Needed: a cover for each end of a camera slider's carriage, which also holds the felts that clean the rail. Origin at the screw axis; x across, z up.

- Carriage end: 100 mm wide, z = 2 to 46, around a 60 mm square rail. M6 threads at (±24, 37.5), M3 at (40, 16.5).
- Rail grooves, 9 mm wide, at x = ±14.5 on top and z = 14.5 in both flanks.
- Three oiled felts, 3 mm thick and 9 wide, reach 3 mm back from the rail's faces. They serve both top grooves and the flank at negative x.
- A fourth, 4 mm thick and 9 wide, serves the other flank and reaches x = 36. It must be changeable with the cover in place.
- A strip guide, 12 mm wide, passes out at z = 30.4 to 32.
- T-slots at x = ±37, 8 mm wide at the mouth and 13 inside from z = 39 to 43.5, stay open for nuts. A nut's body is 12 mm wide and 4.1 thick, its upper edges square and its lower ones rounded 0.8.
- Cover and fixings stand out 9 mm at most.
- 80 a year.

The cover passes close to an anodised rail, so I make it of acetal, which won't scratch the rail if it is knocked. It is milled from 4 mm plate and follows the carriage's outline, T-slots included. It clears the rail by 0.5 mm. The inner corners of its T-slots are cut to a radius of 1 mm, with a 2 mm cutter, which leaves 4.4 mm of height for a nut of 4.1. The 1.6 mm of the plate's other inner corners would leave only 4.0 mm here, and the nuts would jam at the cover.

The three thin felts lie in pockets 2.5 mm deep in the inner face. They are 3 mm thick, so they are squeezed between the plate and the carriage's slides and stay put. The thick felt sits in a notch right through the leg at positive x, and can be drawn out from outside. A 3.4 mm hole beside it takes the M3 screw of its retainer.

Acetal creeps under a tight screw. The two M6 holes are therefore 9 mm, for steel sleeves that carry the preload. The screws have 0.3 mm of play to each side in these sleeves, so they are tightened with a nut in each T-slot, half in the plate and half in the carriage, to line the slots up. Plate and flanged heads stand out about 7.4 mm. A notch in the middle clears the strip guide by 0.7 mm, and by 0.3 mm in its rounded corners.

CAD program (FreeCAD, mm):

```python
"""End plate."""

import math
import FreeCAD as App
import Part
from FreeCAD import Vector

CLEAR = {3: 3.4, 4: 4.5, 5: 5.5, 6: 6.6}
RAIL = 60
GROOVE_AT = 14.5
TOP = RAIL / 2
CARRIAGE_W = 100
CARRIAGE_TOP = 46
LEG_END = 2
CARRIAGE_EDGE = 3
TEE_AT, TEE_W, TEE_ROOM, TEE_LIP, TEE_DEPTH = 37, 8, 13, 2.5, 7
DEFLECTOR_LOW = TOP + 0.4
END_T, END_GAP, END_SCREW, TAB_SCREW = 4, 0.5, (24, 37.5), (40, 16.5)
LIP_W = 12
LIP_H = 1.6
LIP_PLAY = 0.7
FELT_BACK = 33
FELT_POCKET = 2.5
WIPER_H = 9
WIPER_BACK = 36
SLEEVE_D = 9
OUT = Vector(0, -1, 0)  # away from the carriage, whose end is y = 0


def fillet_points(before, corner, after, radius):
    """Start, middle and end of the arc that rounds a corner."""
    u, v = (before - corner).normalize(), (after - corner).normalize()
    half = u.getAngle(v) / 2
    run = radius / math.tan(half)
    return corner + u * run, corner + (u + v).normalize() * (radius / math.sin(half) - radius), corner + v * run


def outline(corners):
    """A face at y = 0 from corners (x, z) or (x, z, radius)."""
    spots = [Vector(c[0], 0, c[1]) for c in corners]
    arcs = [fillet_points(spots[k - 1], p, spots[(k + 1) % len(spots)], c[2]) if len(c) > 2 else (p,) for k, (p, c) in enumerate(zip(spots, corners))]
    edges = []
    for arc, following in zip(arcs, arcs[1:] + arcs[:1]):
        if len(arc) > 1:
            edges.append(Part.Arc(*arc).toShape())
        edges.append(Part.LineSegment(arc[-1], following[0]).toShape())
    return Part.Face(Part.Wire(edges))


def both_sides(half):
    return [*half, *[(-c[0], *c[1:]) for c in reversed(half)]]


def carriage_outside(inside, corner):
    """Right half of the carriage's outline, from its leg's foot over the T-slot."""
    side, lip, floor = CARRIAGE_W / 2, CARRIAGE_TOP - TEE_LIP, CARRIAGE_TOP - TEE_DEPTH
    tee = [(TEE_W / 2, CARRIAGE_TOP, 0.5), (TEE_W / 2, lip, 0.5), (TEE_ROOM / 2, lip, corner), (TEE_ROOM / 2, floor, corner)]
    return [(inside, LEG_END, 1), (side, LEG_END, CARRIAGE_EDGE), (side, CARRIAGE_TOP, CARRIAGE_EDGE), *[(TEE_AT + u, *rest) for u, *rest in both_sides(tee)]]


END_SCREWS = [(side * END_SCREW[0], END_SCREW[1]) for side in (-1, 1)]
GROOVE_WIPERS = [(-GROOVE_AT, TOP, 90), (GROOVE_AT, TOP, 90), (-TOP, GROOVE_AT, 180)]  # x, z and the way out of the groove


def end_plate_section():
    """One leg is notched for the thick felt under its retainer, and the middle for the strip guide."""
    inside, low, high = TOP + END_GAP, GROOVE_AT - WIPER_H / 2, GROOVE_AT + WIPER_H / 2
    lip = [(LIP_W / 2 + LIP_PLAY, DEFLECTOR_LOW + LIP_H + LIP_PLAY, 1.6), (LIP_W / 2 + LIP_PLAY, inside)]
    corners = both_sides([*lip, (inside, inside, 1.6), *carriage_outside(inside, 1)])  # T-slot nuts would jam in corners of 1.6
    return outline([*corners[:3], (inside, high, 0.5), (WIPER_BACK, high, 1.6), (WIPER_BACK, low, 1.6), (inside, low, 0.5), *corners[3:]])


def felt_pockets():
    u, v = FELT_BACK - TOP, WIPER_H / 2
    pocket = outline([(-u, -v, 1.6), (u, -v, 1.6), (u, v, 1.6), (-u, v, 1.6)]).extrude(OUT * FELT_POCKET)
    return [pocket.rotated(Vector(0, 0, 0), OUT, turn).translated(Vector(x, 0, z)) for x, z, turn in GROOVE_WIPERS]


plate = end_plate_section().extrude(OUT * END_T)
holes = [Part.makeCylinder(SLEEVE_D / 2, END_T, Vector(x, 0, z), OUT) for x, z in END_SCREWS]
holes.append(Part.makeCylinder(CLEAR[3] / 2, END_T, Vector(TAB_SCREW[0], 0, TAB_SCREW[1]), OUT))
plate = plate.cut(holes)
plate = plate.cut(felt_pockets())

result = plate
Part.show(result)
```
